Design the pin on which one side of a spring barrel swings between two cast horns of a robot. Measure outward from the barrel's middle plane.

- Thrust washer, 54 mm across: its outer face lies at 124.5 mm.
- Needle bearing without an inner ring, for a 50 mm raceway: from 125 to 147 mm.
- Horn: from 150 to 188 mm, bored 56 mm through. An M8 thread in it points at the pin's axis, at 169 mm.
- Load: 13 kN across the pin, half of the springs' greatest pull. The barrel swings through up to 37° as the arm moves.
- The pin goes in from outside once the barrel hangs in place, without a press, and must come out again for service.
- The springs pull with at least 10 kN wherever the arm stands. A jack, screwed to the barrel's back end, can hold their rod.
- The bearing must be greased from outside with the pin fitted. Nothing may stand out past the horn.
- Dust and splashes.
- 400 a year, two per robot.

The needles run straight on the pin, so its surface must be hard and its core tough. It is turned from 16MnCr5, case-hardened and ground.

The raceway is 50 mm across and 25.3 long, and ends 0.2 mm short of the thrust washer. The part in the horn is 55.96 mm, 0.04 under the bore, so it slides in by hand. A groove 8.2 mm wide in its middle takes the tip of an M8 set screw, which keeps the pin in and, tightened on the groove's floor, from turning.

From the bearing's middle to the horn is 14 mm, so the pin bends under 13 kN × 14 mm = 182 N m. At 50 mm diameter that is 15 MPa.

The outer end has an M16 thread for a puller. Half of the springs' pull, 5 kN or more, lies on the pin wherever the arm stands. So the jack must hold the rod before the set screw is loosened, or the barrel flies loose as the pin comes out. At the bottom of that hole sits an M6 seat for a flush grease nipple, and a 4 mm hole leads on to the inner end. There the 0.2 mm gap lets grease round to the needles.

The model, in CadQuery:

```python
"""Pivot pin. z runs outward from its inner end, which lies 124.7 mm from the barrel's middle plane."""

import cadquery as cq

EDGE = 0.5  # chamfer of turned corners
PLAY = 0.04  # of a spigot or running fit, on the diameter
JOURNAL = 0.01  # how far the needles' raceway lies under its nominal diameter (h5)
PITCH = {6: 1, 16: 2}  # of the metric threads


def drill_depth(m, depth):
    """Full-diameter depth of a blind hole, to below its thread."""
    return depth + 3 * PITCH[m]


def tap_drill(m):
    return m - PITCH[m]


TRUNNION_NEEDLES_BORE = 50
NIPPLE_THREAD, NIPPLE_LENGTH, GREASE_WAY = 6, 6, 4
LOCK_GROOVE = 8.2

HORN_THICK = 38
HORN_GAP = 150
PIVOT_PIN_D = 56  # in the horns
TRUNNION_FACE = HORN_GAP - 3
THRUST_WASHER_WIDTH, TRUNNION_FLOOR = 1.5, TRUNNION_FACE - 24  # under each pivot pin's end: they hold the barrel off the horns

PIVOT_LAND, PIVOT_RACE = (HORN_THICK - LOCK_GROOVE) / 2, HORN_GAP - TRUNNION_FLOOR - THRUST_WASHER_WIDTH - 0.2
PIN_LENGTH, PULLER_DEPTH = PIVOT_RACE + HORN_THICK, 16
PULLER_THREAD = 16
NIPPLE_SEAT_DEPTH = drill_depth(PULLER_THREAD, PULLER_DEPTH) + 5
NIPPLE_THREAD_DEPTH = NIPPLE_LENGTH + 2

race_r = (TRUNNION_NEEDLES_BORE - JOURNAL) / 2
land_r = (PIVOT_PIN_D - PLAY) / 2
groove_r = (PIVOT_PIN_D - 6) / 2
groove_start = PIVOT_RACE + PIVOT_LAND
groove_end = groove_start + LOCK_GROOVE

# chamfered wherever metal stands out, but not at the groove
result = (
    cq.Workplane("XZ")
    .polyline([
        (0, 0),
        (race_r - EDGE, 0),
        (race_r, EDGE),
        (race_r, PIVOT_RACE),
        (land_r - EDGE, PIVOT_RACE),
        (land_r, PIVOT_RACE + EDGE),
        (land_r, groove_start),
        (groove_r, groove_start),
        (groove_r, groove_end),
        (land_r, groove_end),
        (land_r, PIN_LENGTH - EDGE),
        (land_r - EDGE, PIN_LENGTH),
        (0, PIN_LENGTH),
    ])
    .close()
    .revolve(360, (0, 0, 0), (0, 1, 0))
)

# (diameter, depth) from the outer end
holes = [
    (PULLER_THREAD, PULLER_DEPTH),
    (tap_drill(PULLER_THREAD), drill_depth(PULLER_THREAD, PULLER_DEPTH)),
    (12, NIPPLE_SEAT_DEPTH),
    (NIPPLE_THREAD, NIPPLE_SEAT_DEPTH + NIPPLE_THREAD_DEPTH),
    (tap_drill(NIPPLE_THREAD), NIPPLE_SEAT_DEPTH + drill_depth(NIPPLE_THREAD, NIPPLE_THREAD_DEPTH)),
    (GREASE_WAY, None),  # right through
]
for d, depth in holes:
    result = result.faces(">Z").workplane(origin=(0, 0, PIN_LENGTH)).hole(d, depth)
```
